Please design the piece that holds a small gearmotor inside a robot's wheel. All sizes are in mm, measured outward along the axle from the floor of a recess in the plastic chassis.

The recess is a round-ended oblong, 37.1 x 20.1, 2.5 deep, with M3 threads 14 either side of the axle. The gearhead is Ø16 and 16 long, with its face at 20.7. The face has a Ø5 bearing boss and two M2 holes, 5.5 either side of the axle, in line with the chassis threads. Behind the gearhead is a Ø17 can, which passes back through the chassis.

Around all this, from 3.5 outward, turns the wheel, with a Ø21.5 bore; its hub begins at 23. The motor's peak torque is 0.15 N m. Each wheel carries 1.7 N and pushes with as much. Indoor use. We build two a year.

The room between a 16 mm gearhead and a 21.5 mm turning bore calls for a thin, true cup, so I turn it in 6061 aluminium and mill the flange to its oblong afterward.

The cup is 19.4 mm outside, which leaves 1.05 mm to the wheel all round. Its end at 22.5 stops 0.5 mm short of the hub. The gearhead sits in a 16.05 mm bore for 15 mm; behind that, the bore opens to 17.3 mm to clear the can, with a taper that leads the motor in. The tube's thinnest wall is 1.05 mm. The end floor has a thinner spot: at its outer face, 5.5 - 2.24 - 2.65 = 0.61 mm is left between each screw's countersink and the boss hole, widening to 1.75 mm below the head.

Two countersunk M2 screws through the 1.8 mm end floor hold the gearhead's face. At peak torque each takes 0.15 / 0.011 = 14 N. The 37 x 20 mm flange fills the recess, which stops it turning, and two countersunk M3 screws hold it there. All heads are flush, since the wheel runs close by.

The model, in FreeCAD:

```python
"""Motor mount. z = 0 is the back of the flange; the motor goes in from there."""

import FreeCAD as App
import Part
from FreeCAD import Vector

SIDES = (-1, 1)
CLEAR = {2: 2.2, 2.5: 2.7, 3: 3.4}
SINK = {2: 4.48, 2.5: 5.6, 3: 6.72}  # heads to ISO 10642
LEAD_IN = 0.3
TAIL_X = 18  # half the chassis's width between the wheels
TYRE_W = 28
WHEEL_X = 33
RIM_DISH = 0.5
DISC_T = 3
HUB_T = 5
HUB_X = WHEEL_X + TYRE_W / 2 - RIM_DISH - DISC_T - HUB_T
MOTOR_D = 16
MOTOR_CAN_D = 17
MOTOR_GEAR = 16
MOTOR_BOSS = 5
FACE_SCREW_R = 5.5
MOUNT_D, MOUNT_END, MOUNT_HOLE = 19.4, 1.8, MOTOR_BOSS + 0.3
MOUNT_SEAT, MOUNT_BORE, MOUNT_SEAT_L, MOUNT_TAPER = MOTOR_D + 0.05, MOTOR_CAN_D + 0.3, MOTOR_GEAR - 1, 0.6
FLANGE_L = 37
FLANGE_W = 20
FLANGE_T = 2.5
MOUNT_SCREW_R = 14
MOUNT_X = TAIL_X - FLANGE_T
MOUNT_L = HUB_X - 0.5 - MOUNT_X


def bore(part, start, way, d, depth):
    """Cuts a flat-bottomed hole in the part."""
    return part.cut(Part.makeCylinder(d / 2, depth, start, way))


def countersunk(part, start, way, m, depth, sunk=0):
    """Cuts a clearance hole and its countersink; the head's face lies sunk below start."""
    mouth = SINK[m] / 2 + sunk
    part = bore(part, start, way, CLEAR[m], depth)
    return part.cut(Part.makeCone(mouth, m / 2, mouth - m / 2, start, way))


floor = MOUNT_L - MOUNT_END

x, y = (FLANGE_L - FLANGE_W) / 2, FLANGE_W / 2
slot = Part.Wire([
    Part.LineSegment(Vector(-x, -y, 0), Vector(x, -y, 0)).toShape(),
    Part.Arc(Vector(x, -y, 0), Vector(FLANGE_L / 2, 0, 0), Vector(x, y, 0)).toShape(),
    Part.LineSegment(Vector(x, y, 0), Vector(-x, y, 0)).toShape(),
    Part.Arc(Vector(-x, y, 0), Vector(-FLANGE_L / 2, 0, 0), Vector(-x, -y, 0)).toShape(),
])
flange = Part.Face(slot).extrude(Vector(0, 0, FLANGE_T))
mount = flange.fuse(Part.makeCylinder(MOUNT_D / 2, MOUNT_L)).removeSplitter()
mount = mount.makeChamfer(LEAD_IN, [e for e in mount.Edges if abs(e.CenterOfMass.z - MOUNT_L) < 1e-4])

# the can has room; a taper leads the gearhead into its seat
profile = Part.makePolygon([Vector(r, 0, z) for r, z in (
    (0, 0), (MOUNT_BORE / 2 + LEAD_IN, 0), (MOUNT_BORE / 2, LEAD_IN), (MOUNT_BORE / 2, floor - MOUNT_SEAT_L - MOUNT_TAPER),
    (MOUNT_SEAT / 2, floor - MOUNT_SEAT_L), (MOUNT_SEAT / 2, floor), (0, floor), (0, 0))])
mount = mount.cut(Part.Face(profile).revolve(Vector(0, 0, 0), Vector(0, 0, 1), 360))
mount = mount.cut(Part.makeCylinder(MOUNT_HOLE / 2, MOUNT_L + 2, Vector(0, 0, -1)))
for s in SIDES:
    mount = countersunk(mount, Vector(s * FACE_SCREW_R, 0, MOUNT_L), Vector(0, 0, -1), 2, MOUNT_END)
    mount = countersunk(mount, Vector(s * MOUNT_SCREW_R, 0, FLANGE_T), Vector(0, 0, -1), 3, FLANGE_T)

result = mount
Part.show(result)
```
